- Leads a 22 mm cable harness through the middle of a robot's turning joint and keeps it away from gears and grease.
- It stands still on the reducer's fixed face (z = 0): 66 mm bore, four M4 threads on a 77 mm circle, and a recess at the mouth for an O-ring of 1.5 mm cord. The housing leaves a 96 mm hole round this end.
- Up to z = 87 a gear sleeve of 66 mm bore spins round it at up to 1,200 rpm.
- A lip seal for a 60 mm shaft runs on it from z = 102.5 to 110.5, turning at up to 195°/s. Beyond lies a 64 mm bore of the turning part.
- The harness twists by ±170° inside.
- Grease outside, dry inside; 3,000 a year.

The seal sets the outside at 60 mm, which leaves 3 mm all round to the spinning sleeve. A 54 mm bore gives the 22 mm harness plenty of room to twist and still leaves a 3 mm wall.

It is turned from hollow C45 bar, which saves boring away 38% of a solid one. About four fifths of the hollow bar still goes into chips, as the flange needs 88 mm and the rest only 60 mm. The seal track is then ground, because a turned surface would wear the lip.

At the fixed end, a 5 mm long spigot centres the pipe in the 66 mm bore with 0.04 mm of play, so the track runs true to the joint. An 88 mm flange, 4 mm thick, takes four M4 screws and squeezes the O-ring in its recess. The pipe reaches z = 119, 8.5 mm past the seal. This end goes through the seal's lip before the spigot guides it, so it tapers at 20° to the 56 mm or so that the lip needs. A plain chamfer of 0.8 mm would narrow it only to 58.4 mm, and its edge could cut or fold the lip. The taper is 5.5 mm long, which leaves 3 mm of full track past the seal, and its edges are polished smooth after grinding. The pipe can lie 3 mm off centre in the sleeve and the taper makes up for less than 2 mm, as the relaxed lip is narrower than the track, so it is held central as it goes in. Chamfers of 0.5 mm at both ends of the bore spare the harness; 0.8 mm would leave the tapered end a rim of only 0.2 mm. The pipe is blackened.

The model, in OpenSCAD:

```openscad
// J1 cable pipe.

$fn = 192;

LEAD = 0.5;
FIT = 0.04;
CLEAR = 4.5;  // M4
REDUCER_BORE = 66;

d = 60;
nose = 56;
bore = 54;
length = 119;
flange = 88;
circle_d = 77;
PIPE_FLANGE = 4;

spigot = REDUCER_BORE - FIT;
spigot_end = 5;
taper_angle = 20;
eps = 0.01;

module ring_of(circle_d, count, start = 0) {
    for (k = [0 : count - 1])
        rotate([0, 0, start + 360 * k / count])
            translate([circle_d / 2, 0, 0])
                children();
}

module turned() {
    rotate_extrude()
        polygon([
            // flange
            [flange / 2 - LEAD, -PIPE_FLANGE],
            [flange / 2, -PIPE_FLANGE + LEAD],
            [flange / 2, -LEAD],
            [flange / 2 - LEAD, 0],
            // spigot in the reducer's bore
            [spigot / 2, 0],
            [spigot / 2, spigot_end - LEAD],
            [spigot / 2 - LEAD, spigot_end],
            // Narrows a shaft's upper end, so that it opens a seal's lip without cutting it.
            [d / 2, spigot_end],
            [d / 2, length - (d - nose) / 2 / tan(taper_angle)],
            [nose / 2, length],
            // bore
            [bore / 2 + LEAD, length],
            [bore / 2, length - LEAD],
            [bore / 2, -PIPE_FLANGE + LEAD],
            [bore / 2 + LEAD, -PIPE_FLANGE]
        ]);
}

module cable_pipe() {
    difference() {
        turned();
        ring_of(circle_d, 4)
            translate([0, 0, -PIPE_FLANGE - eps])
                cylinder(d = CLEAR, h = PIPE_FLANGE + 2 * eps);
    }
}

cable_pipe();
```
